When a cryopump lies on its side, its cup-shaped radiation shield is carried by a soft copper floor only 1 mm thick, and this part stiffens that floor from inside the cup. Shield and louver weigh 17 N, acting 120 mm from the floor, so they bend it with 2 N m, and about 15 W flows inward through it to a cooled face 86 mm across, at 80 K in high vacuum. From the cup's axis, the floor is flat out to 170 mm diameter and has a 60 mm eye through which a 54 mm flange passes, six 4.5 mm screw holes on a 77 mm circle, a 6 mm hole for leads at 78 mm radius, 30 degrees from a screw hole, and a 16 mm hole round a purge tube at 75 mm radius, a quarter turn anticlockwise seen from above; 400 a year are wanted.

Bending stiffness grows with the cube of thickness. A 2 mm disc soldered to the 1 mm floor makes 3 mm, which is 27 times as stiff as the floor alone, so the shield's far rim stays away from the vessel.

The disc is OFHC copper because it also carries heat. Between 160 and 86 mm diameter the drop is 15 W × ln(80/43) / (2π × 500 W/m K × 3 mm) = 1 K, against 3 K in the bare floor.

The shape is flat, so a laser cuts it complete with its holes. The outside diameter of 160 mm stops 5 mm short of the cup's rounded corner and the disc lies flat. The 60 mm eye and the six 4.5 mm holes repeat those of the floor.

Round the leads and the purge tube it has notches 10 and 20 mm wide, open to the edge. They stand back 2 mm from the floor's holes, so a slight shift in soldering does not narrow either passage.

CAD program (FreeCAD, mm):

```python
"""Shield doubler."""

import FreeCAD as App
import Part
from FreeCAD import Vector
from math import cos, radians, sin

PORT_R = 78
SENSOR_ANGLE = 0
PURGE_ANGLE = 90
PURGE_R = 75
PURGE_D = 10
STATION_1_PCD = 77
SHIELD_EYE = 60
DOUBLER_D, DOUBLER_T, LEAD_HOLE, PURGE_HOLE = 160, 2, 6, PURGE_D + 6


def polar(r, angle, z=0):
    return Vector(r * cos(radians(angle)), r * sin(radians(angle)), z)


def on_circle(pcd, angles, z=0):
    return [polar(pcd / 2, a, z) for a in angles]


def evenly(n, first=0):
    return [first + 360 * k / n for k in range(n)]


def notch(r, angle, width):
    """A round-ended slot from radius r out past the rim."""
    w = width / 2
    end = Part.Arc(Vector(r, w, 0), Vector(r - w, 0, 0), Vector(r, -w, 0)).toShape()
    sides = Part.makePolygon([
        Vector(r, -w, 0),
        Vector(DOUBLER_D, -w, 0),
        Vector(DOUBLER_D, w, 0),
        Vector(r, w, 0),
    ])
    slot = Part.Face(Part.Wire([end] + sides.Edges)).extrude(Vector(0, 0, DOUBLER_T))
    return slot.rotated(Vector(0, 0, 0), Vector(0, 0, 1), angle)


SIXTHS = evenly(6, 30)

# the soft floor carries the shield on it when the pump lies on its side
doubler = Part.makeCylinder(DOUBLER_D / 2, DOUBLER_T)
cuts = [Part.makeCylinder(SHIELD_EYE / 2, DOUBLER_T)]
for point in on_circle(STATION_1_PCD, SIXTHS):
    cuts.append(Part.makeCylinder(4.5 / 2, DOUBLER_T, point))
for r, angle, d in ((PORT_R, SENSOR_ANGLE, LEAD_HOLE), (PURGE_R, PURGE_ANGLE, PURGE_HOLE)):
    cuts.append(notch(r, angle, d + 4))

result = doubler.cut(cuts)
Part.show(result)
```
